Users set a marking head's height against a scale in the front of its column. The same piece closes the column's open front as far as it can. Datum: the column's foot and centre line.
- The column is 495 mm long between flange and cap. Its front opening is 55.4 mm wide, with grooves beside it, 59.6 mm across and 2.4 mm wide.
- Two carriage bars come through the opening at 17 to 27 mm either side of the centre. They sweep from z 55 to 467.
- A straight edge on the carriage is the pointer. It stands at z 183 when the stylus is 3.5 mm over the table, and rises to z 475. It is 5 mm in front of the plate's face, at the back of a bracket whose top is 7.4 mm thick.
- Readable to 1 mm, for life, with oily fingers on it.
- It goes in without screws.

Grooves at both sides suit a plain sheet, over which the column slides from one end. It is 2 mm 5052 aluminium, 59 mm wide and 494.4 mm long, so it has 0.6 mm of play each way.

Where the bars travel, the plate narrows to 32.6 mm, which leaves 0.7 mm to each bar. This waist runs from z 53.5 to 467.5, just beyond the bars' sweep. Only the wide ends sit in the grooves.

Printed marks would wear off, so 302 ticks are engraved, 0.3 mm wide and deep, in the same laser run that cuts the outline. Zero is at z 179.5, so the pointer reads 3.5 when the stylus is at 3.5 mm (183 - 179.5). From z 179 every reading would be 0.5 mm too high.

Tens are 16 mm long, fives 12 and the rest 8. Without numerals a height would have to be counted down from the top long tick at 300, as the bracket under the pointer's edge hides the ticks just below it. Near the table that is 30 long ticks, and one miscounted is 10 mm. So each long tick has its number, engraved 3 mm high in the 9.3 mm that are free to its right. Three figures take 7 mm, which leaves 1 mm to the tick and 1.3 mm to the waist's edge. They stand on the tick's line, so the bracket doesn't cover a number while its tick still shows.

The pointer's edge is 5 mm in front of the ticks, so it must be read with the eye level with it: 11 degrees above costs 1 mm (5 x tan 11°). From below, the bracket's front edge is in the way, 12.4 mm in front of the ticks, and 4.6 degrees cost as much (12.4 x tan 4.6°).

CAD program (build123d, mm):

```python
"""Scale plate, drawn lying flat with its engraved face up: y is the brief's z, from the column's foot, and x = 0 is the centre line.

scale_zero and scale_slots are heights over the bench, which lies column_z (88) below the column's foot.
"""

from build123d import *

end_play = 0.6
table_top = 76
column_length = 495
flange_t = 12
column_z = table_top + flange_t
scale_t = 2
scale_w = 59
scale_waist = 32.6
scale_slots = (141.5, 555.5)
scale_zero, scale_marks, tick_w, tick_depth, tick_x = 267.5, 302, 0.3, 0.3, -1
tick_lengths = {10: 16, 5: 12, 1: 8}
figure_size, figure_step, figure_x = (1.8, 3), 2.6, 8  # width and height; from one figure to the next; left edge of the first
# Figures are made of straight strokes, as wide as the ticks: left, right, bottom and top of each, in widths and half heights
strokes = {"a": (0, 1, 2, 2), "b": (1, 1, 1, 2), "c": (1, 1, 0, 1), "d": (0, 1, 0, 0), "e": (0, 0, 0, 1), "f": (0, 0, 1, 2), "g": (0, 1, 1, 1)}
figures = ["abcdef", "bc", "abdeg", "abcdg", "bcfg", "acdfg", "acdefg", "abc", "abcdefg", "abcdfg"]  # 0 to 9


def mirrored(line):
    """A closed outline from its right half."""
    return [*line, *((-x, *rest) for x, *rest in reversed(line))]


def block(x0, x1, y0, y1, z0, z1):
    return Solid.make_box(x1 - x0, y1 - y0, z1 - z0, Plane((x0, y0, z0)))


def flat(corners, plane=Plane.XY):
    """A face from corners (x, y) or (x, y, radius)."""
    with BuildSketch() as sketch:
        Polygon(*[c[:2] for c in corners], align=None)
        for x, y, r in (c for c in corners if len(c) > 2):
            fillet(sketch.vertices().sort_by_distance((x, y, 0))[0], r)
    face = sketch.face()
    return plane * (face if face.normal_at().Z > 0 else -face)


def scale_outline():
    low, high = (z - column_z for z in scale_slots)
    return flat(mirrored([(scale_w / 2, 0), (scale_w / 2, low), (scale_waist / 2, low), (scale_waist / 2, high), (scale_w / 2, high), (scale_w / 2, column_length - end_play)]))


ticks = [(scale_zero - column_z + mm, next(length for every, length in tick_lengths.items() if mm % every == 0)) for mm in range(scale_marks)]  # height, length


def number(mm):
    """The strokes of a long tick's number, which stands on the tick's line to its right."""
    wide, high = figure_size[0] - tick_w, (figure_size[1] - tick_w) / 2
    low = scale_zero - column_z + mm - tick_w / 2
    cuts = []
    for k, figure in enumerate(str(mm)):
        left = figure_x + figure_step * k
        for x0, x1, y0, y1 in (strokes[name] for name in figures[int(figure)]):
            cuts.append(block(left + x0 * wide, left + x1 * wide + tick_w, low + y0 * high, low + y1 * high + tick_w, scale_t - tick_depth, scale_t))
    return cuts

with BuildPart() as plate:
    extrude(scale_outline(), scale_t)
    add([block(tick_x - length / 2, tick_x + length / 2, y - tick_w / 2, y + tick_w / 2, scale_t - tick_depth, scale_t) for y, length in ticks], mode=Mode.SUBTRACT)
    add([stroke for mm in range(0, scale_marks, 10) for stroke in number(mm)], mode=Mode.SUBTRACT)

result = plate.part
```
